- One of two equal side bars of a tool arm that is tilted by hand. 200 a year.
- Datum: the hinge hole; x along the bar.
- Hinge: an M6 bolt squeezes the bars against both faces of a lug, 31 mm round. Friction alone holds the tilt, and slips at about 20 N m for the pair.
- A fixed 6 mm stop pin, 13 mm off the centre line, meets the bar's edge at x 24.
- Two spacer posts, 10 mm in diameter, take M5 screws at x 52 and 104.
- A tool post takes an M6 screw at x 156. A 4 mm pin stands 3 mm out of it at x 143.
- The pair can also be pushed lengthwise with 2,400 N, and with nearly as much crosswise at the tool post, against the stop pin.
- Mist; heads at the posts should lie flush.

The hinge slips at 20 N m, so away from the stop pin a bar bends under no more than about 10 N m. At 6 x 20 mm, less a 5.5 mm hole, that is 10,000 / 392 = 26 MPa. The lengthwise push adds about 15 MPa. Away from the pin the section is thus chosen for stiffness and for sinking the M5 heads, not for strength.

On the pin the hinge can't slip, and there the bars are too weak. 2,400 N across the tool post bends them at x 24 with 2,400 x 132 = 317,000 N mm. Even shared evenly, that is 317,000 / 800 = 396 MPa, and 6061-T6 yields at about 276 MPa. Stronger bars wouldn't help: the pin would take (2,400 x 156 - 20,000) / 24 = 14,800 N, or 520 MPa in shear, which is too much for plain steel. The push must be held to 500 N; one bar alone then bears 500 x 132 / 400 = 165 MPa. A force limit in the drives can't do that: an axis at full speed carries about 6 J, and at 500 N a bar has bent 1.6 mm and taken up only 500 x 1.6 / 2 = 400 N mm, or 0.4 J. So the tool post's designer is asked for a breakaway mount between post and tool, which gives way for at least 20 mm and signals the drives to stop. It lets go at 500 N at the post, and at less further out, to keep to the same 66,000 N mm at x 24: 100 mm beyond the post's screws that is 66,000 / 232 = 284 N. It sits on the post, so the bars stay at 6 x 20 mm. The mount isn't chosen yet; until it is fitted, nothing holds the push to 500 N, and the robot mustn't run with this tool arm. It doesn't guard against a push on the bars themselves, so their path must be kept clear.

It is a flat shape in 6 mm 6061-T6, so it is laser cut from plate, then drilled and anodised. The hinge end widens to a 32 mm eye, which covers the whole face of the lug for friction. Fillets of 6 mm lead into the bar and end at x 15, so the stop pin meets a straight edge at x 24.

The hinge hole is drilled to 6.1 mm to keep play small. The pin's hole is reamed 3.5 mm deep from the inner face only, which leaves the outside closed.

The part in CadQuery (millimetres):

```python
"""Tool bar."""

import cadquery as cq

CLEARANCE = {3: 3.4, 4: 4.5, 5: 5.5, 6: 6.6, 8: 9}
COUNTERSINK = 2.24  # head of ISO 10642, in diameters
DRILL_POINT = 0.6  # of 118 degrees, in radii
LEAD_IN = 0.5
SMALL_DOWEL = 4
BAR = 6
BAR_WIDTH = 20
EYE_D = 32
POST_PITCH = 52
BAR_LENGTH = 3 * POST_PITCH
TOOL_POST_PIN = 13
POST_SCREW = 5
PIVOT_HOLE = 6.1
PIN_DEPTH = 3.5


def make_tool_bar():
    bar = (
        cq.Workplane("XY")
        .circle(EYE_D / 2)
        .extrude(BAR)
        .union(
            cq.Workplane("XY")
            .center(BAR_LENGTH / 2, 0)
            .slot2D(BAR_LENGTH + BAR_WIDTH, BAR_WIDTH)
            .extrude(BAR)
        )
        .edges("|Z")
        .filter(lambda e: 0 < e.Center().x < EYE_D)
        .fillet(BAR)
    )

    # hinge and tool post
    bar = (
        bar.faces(">Z")
        .workplane(origin=(0, 0, 0))
        .pushPoints([(0, 0), (BAR_LENGTH, 0)])
        .hole(PIVOT_HOLE)
    )

    # posts
    bar = (
        bar.faces(">Z")
        .workplane(origin=(0, 0, 0))
        .pushPoints([(k * POST_PITCH, 0) for k in (1, 2)])
        .cskHole(CLEARANCE[POST_SCREW], COUNTERSINK * POST_SCREW, 90)
    )

    # pin, reamed from below
    r = SMALL_DOWEL / 2
    pin = (
        cq.Workplane("XZ", origin=(BAR_LENGTH - TOOL_POST_PIN, 0, 0))
        .polyline([
            (0, 0),
            (r + LEAD_IN, 0),
            (r, LEAD_IN),
            (r, PIN_DEPTH),
            (0, PIN_DEPTH + DRILL_POINT * r),
        ])
        .close()
        .revolve(360, (0, 0), (0, 1))
    )
    return bar.cut(pin)


result = make_tool_bar()
```
